In a small gripper, a wedge pushes the rear arm of this lever outward, and its front arm then drives a jaw inward. Datum: the pivot axis, with the right-hand lever in its closed position; x outward, y rearward.

- Pivot: fixed 3 mm hardened shaft, in a housing slot 8 high that ends at y 7. Further back there is a pocket 10 high, inward of x −3.75, as far as y 12.8.
- Jaw: notch 4.0 wide, centred on x 0, mouth at y −8.7, floor at y −12. The driving point is at y −10.8. The jaw moves 4 mm outward, a swing of 21.7°.
- Wedge: a plate 4 thick on the mid-plane. A roller, 4 across and 4 long, runs in its track at x −6.9, y 10, on a 2 mm pin that the lever holds at both ends.
- Load: 255 N at the jaw, 330 N at the roller.
- Greased; 2,000 a year, one part for both hands.

Tip and bore need a hard surface, but the pin's eyes must survive peening. 16MnCr5 allows both: hub and front arm are case hardened, and the eyes stay soft. The outline is milled from flat bar, then sides, bore and tip are ground.

At 7.9 thick the lever has 0.1 of play in its slot. The rear arm is split by a 4.2 cleft, so two cheeks of 1.85 straddle the wedge and hold the pin on both sides of the roller. Their 2.02 holes are countersunk to 2.6 for the peened ends.

The tip is a 3.97 circle, with 0.03 of play in the notch. It stays round for 27° each way, more than the 21.7° swing, so a true arc always touches the jaw. Its end is cut off flat, which keeps it 0.17 clear of the notch's floor as it swings.

Above the tip the arm narrows to 2.1, which lets it tilt in the notch. Bending peaks just above, where it is 2.26 wide: 255 x 3.4 / 6.7 mm³, about 130 MPa.

The part in build123d (millimetres):

```python
"""Lever. The right lever about its pivot; turned over, it is the left one."""

import math
from build123d import *

SIDES = (1, -1)
EDGE = 0.3  # chamfer on outer edges
BREAK = 0.2  # chamfer at both mouths of the pivot bore
POINT = 140  # angle of the drills' points
LEVER_T, LEVER_BORE = 7.9, 3.03
FRONT_ARM, TIP_D, TIP_ARC, NECK_AT = 10.8, 3.97, 27, 2.6  # the tip is round for TIP_ARC each way from its widest
FOLLOWER = Vector(-6.9, 10)  # from the pivot
PIN_SEAT = 2.02
PIN_HEAD = 2.6
EYE_R = 2.2
CLEFT_W, CLEFT_FLOOR, CLEFT_ANGLE, CLEFT_R = 4.2, 3.1, 160, 0.5  # the rear arm straddles the wedge
LEVER_HOLES = [(Vector(), LEVER_BORE, LEVER_BORE + 2 * BREAK), (FOLLOWER, PIN_SEAT, PIN_HEAD)]  # place, bore, countersink
TIP_END = Vector(TIP_D / 2, 0).rotate(Axis.Z, -TIP_ARC)
TIP_WIDEST = TIP_D / 2 / math.cos(math.radians(TIP_ARC))
TIP_HALF = [(TIP_END.X, TIP_END.Y - FRONT_ARM, 0), (TIP_WIDEST, -FRONT_ARM, TIP_D / 2),
            (TIP_WIDEST - NECK_AT * math.tan(math.radians(TIP_ARC)), NECK_AT - FRONT_ARM, 2.1)]
LEVER_PLAN = [
    (3.8, 2.2, 3),  # hub
    (FOLLOWER.X + EYE_R, 6, 2.5),
    (FOLLOWER.X + EYE_R, FOLLOWER.Y + EYE_R, EYE_R), (FOLLOWER.X - EYE_R, FOLLOWER.Y + EYE_R, EYE_R),
    (FOLLOWER.X - EYE_R, 3.5, 4),  # knee
    (-3, -1, 2.5),
    *[(-x, y, r) for x, y, r in reversed(TIP_HALF)], *TIP_HALF,
]


def outline(corners, plane=Plane.XY):
    """A sketch through corners (x, y) or (x, y, radius)."""
    with BuildSketch(plane) as sketch:
        with BuildLine():
            ring = [Vector(*c[:2]) for c in corners]
            ends = []
            for k, corner in enumerate(corners):
                radius = corner[2] if len(corner) > 2 else 0
                back, on = (ring[k - 1] - ring[k]).normalized(), (ring[(k + 1) % len(ring)] - ring[k]).normalized()
                cut = radius / math.tan(math.radians(back.get_angle(on)) / 2) if radius else 0
                ends.append((ring[k] + back * cut, ring[k] + on * cut))
                if radius:
                    TangentArc(*ends[k], tangent=-back)
            for (_, start), (end, _) in zip(ends, ends[1:] + ends[:1]):
                if (end - start).length > 1e-6:
                    Line(start, end)
        make_face()
    return sketch.sketch


def point_length(d):
    return d / 2 / math.tan(math.radians(POINT / 2))


def hole_form(steps, mouth=0, flat=False):
    """The room of a hole that goes down from z = 0 in steps (diameter, depth), with a countersink and a drill's point."""
    first, (last, deepest) = steps[0][0], steps[-1]
    wall, top = ([(mouth / 2, 0)], (mouth - first) / 2) if mouth else ([], 0)
    for d, depth in steps:
        wall += [(d / 2, -top), (d / 2, -depth)]
        top = depth
    with BuildPart() as form:
        revolve(outline([(0, 0), *wall, (0, -deepest - (0 if flat else point_length(last)))], Plane.XZ), Axis.Z)
    return form.part


def facing(at, normal):
    return Plane(at, z_dir=normal).location


reach = 3 * FRONT_ARM
with BuildPart() as lever:
    extrude(outline(LEVER_PLAN), LEVER_T / 2, both=True)
    flats = lever.faces().sort_by(Axis.Z)
    chamfer(flats[0].edges() + flats[-1].edges(), EDGE)

    # Rear arm: two cheeks, with the follower roller between them
    with BuildSketch(Plane.XZ.rotated((0, 0, CLEFT_ANGLE))):
        with Locations((CLEFT_FLOOR, 0)):
            RectangleRounded(reach, CLEFT_W, CLEFT_R, align=(Align.MIN, Align.CENTER))
    extrude(amount=reach, both=True, mode=Mode.SUBTRACT)
    for at, d, mouth in LEVER_HOLES:
        with Locations(*[facing(at + Vector(0, 0, side * LEVER_T / 2), (0, 0, side)) for side in SIDES]):
            add(hole_form([(d, LEVER_T)], mouth, flat=True), mode=Mode.SUBTRACT)

result = lever.part
```
